This is the turning output of a robot's wrist, with a 50 mm clear way for lines through its middle. Measured back from its front face, a crossed roller bearing of 70 mm bore lies from 18 to 26 mm, and a lip seal for a 75 mm shaft from 10 to 15 mm. A gear behind the bearing is to be drawn up by six M4 x 25 screws on a 60 mm circle, clamping the inner ring between them; the gear's nose fills the rear 2.8 mm of the bearing's bore. In front, a tool adapter fits with a 50 mm spigot 3 mm long, six M4 screws on a 63 mm circle and a 4 mm dowel. Peak loads are 24 N m of torque and 50 N m of tilt, in dust and spatter. Build 60 a year.

A rubber lip in welding dust would soon groove soft metal, so the flange is C45, and its 75 mm seal track is induction-hardened and plunge-ground. The bearing's seat and the 50 mm pilot bore are ground with it, which keeps the tool concentric.

The part is a ring 23 mm long. Its 70 mm spigot enters the bearing by 5 mm and stops 0.2 mm short of the gear's nose, so the screws clamp the inner ring and not the two noses.

Two sets of six M4 have to share a rim only 12.5 mm wide. I set them alternately, 30 degrees apart: the gear's screws pass through with heads sunk 6 mm, and the adapter's threads lie between them. The torque asks little of them, 24 / (6 x 0.03) = 133 N each.

The model, in CadQuery:

```python
"""Tool flange. Its axis is z; the front face, from which the brief measures back, lies at z = 100, and the spigot's end, inside the bearing, at z = 77."""

import math
import cadquery as cq

PITCH = {4: 0.7}
CLEARANCE = {4: 4.5}
COUNTERBORE = {4: 8}
LEAD = 0.5  # lead-in chamfer of seats and shaft ends
DOWEL_D, DOWEL_L = 4, 12


def turned(profile):
    """A profile of (diameter, z) revolved about the z axis."""
    points = [(d / 2, z) for d, z in profile]
    return cq.Workplane("XZ").polyline(points).close().revolve(360, (0, 0), (0, 1)).val()


def tapped_hole(size, depth):
    """A thread from z = 0; it has its drilled run-out and point."""
    core, floor = size - PITCH[size], depth + 2 * PITCH[size]
    return turned([(0, 0), (size, 0), (size, -depth), (core, -depth), (core, -floor), (0, -floor - 0.182 * core)])


def dowel_hole():
    """A blind reamed hole from z = 0, with its drilled point."""
    depth = DOWEL_L / 2 + 1.5
    return turned([(0, 0), (DOWEL_D, 0), (DOWEL_D, -depth), (0, -depth - 0.182 * DOWEL_D)])


def zero_mark():
    """Two of these line up across each joint at its zero. They find the motor's turn, and its encoder the rest"""
    return turned([(0, 0.5), (2, 0.5), (2, -1), (0, -1.36)])


FLANGE = 100
BEARING_BORE, BEARING_WIDTH = 70, 8
RING_FACE = 74
PASSAGE = 50
FLANGE_D = 75
SCREW = 4
FLANGE_SCREWS_D = 60
ADAPTER_D = 63
ADAPTER_SCREW_LENGTH, ADAPTER_GRIP = 12, 5

shoulder = RING_FACE + BEARING_WIDTH

spigot = (
    cq.Workplane("XY", origin=(0, 0, RING_FACE + 3))
    .circle(BEARING_BORE / 2)
    .extrude(shoulder - RING_FACE - 3)
    .faces("<Z").edges().chamfer(0.3)
)

flange = (
    cq.Workplane("XY", origin=(0, 0, shoulder))
    .circle(FLANGE_D / 2)
    .extrude(FLANGE - shoulder)
    .faces("<Z").edges().chamfer(0.8)
    .faces(">Z").edges().chamfer(LEAD)
    .union(spigot)
    .faces(">Z").workplane(origin=(0, 0, FLANGE))
    .hole(PASSAGE)
    .edges("%CIRCLE").edges(cq.selectors.RadiusNthSelector(0)).chamfer(LEAD)
)

# flange screws, their heads sunk in the front face
flange = (
    flange.faces(">Z").workplane(origin=(0, 0, FLANGE))
    .polarArray(FLANGE_SCREWS_D / 2, 0, 360, 6)
    .cboreHole(CLEARANCE[SCREW], COUNTERBORE[SCREW], 6)
)

# adapter screws
adapter_thread = tapped_hole(SCREW, ADAPTER_SCREW_LENGTH - ADAPTER_GRIP + 1.5 * PITCH[SCREW])
flange = (
    flange.faces(">Z").workplane(origin=(0, 0, FLANGE))
    .polarArray(ADAPTER_D / 2, 30, 360, 6)
    .eachpoint(lambda loc: adapter_thread.moved(loc), useLocalCoordinates=True, combine="cut")
)

# adapter dowel
angle = math.radians(15)
dowel_place = cq.Location((ADAPTER_D / 2 * math.cos(angle), ADAPTER_D / 2 * math.sin(angle), FLANGE))
flange = flange.cut(cq.Workplane(obj=dowel_hole().moved(dowel_place)))

# zero mark on the rim
mark_place = cq.Location((0, -FLANGE_D / 2, FLANGE - 6), (1, 0, 0), 90)
flange = flange.cut(cq.Workplane(obj=zero_mark().moved(mark_place)))

result = flange
```
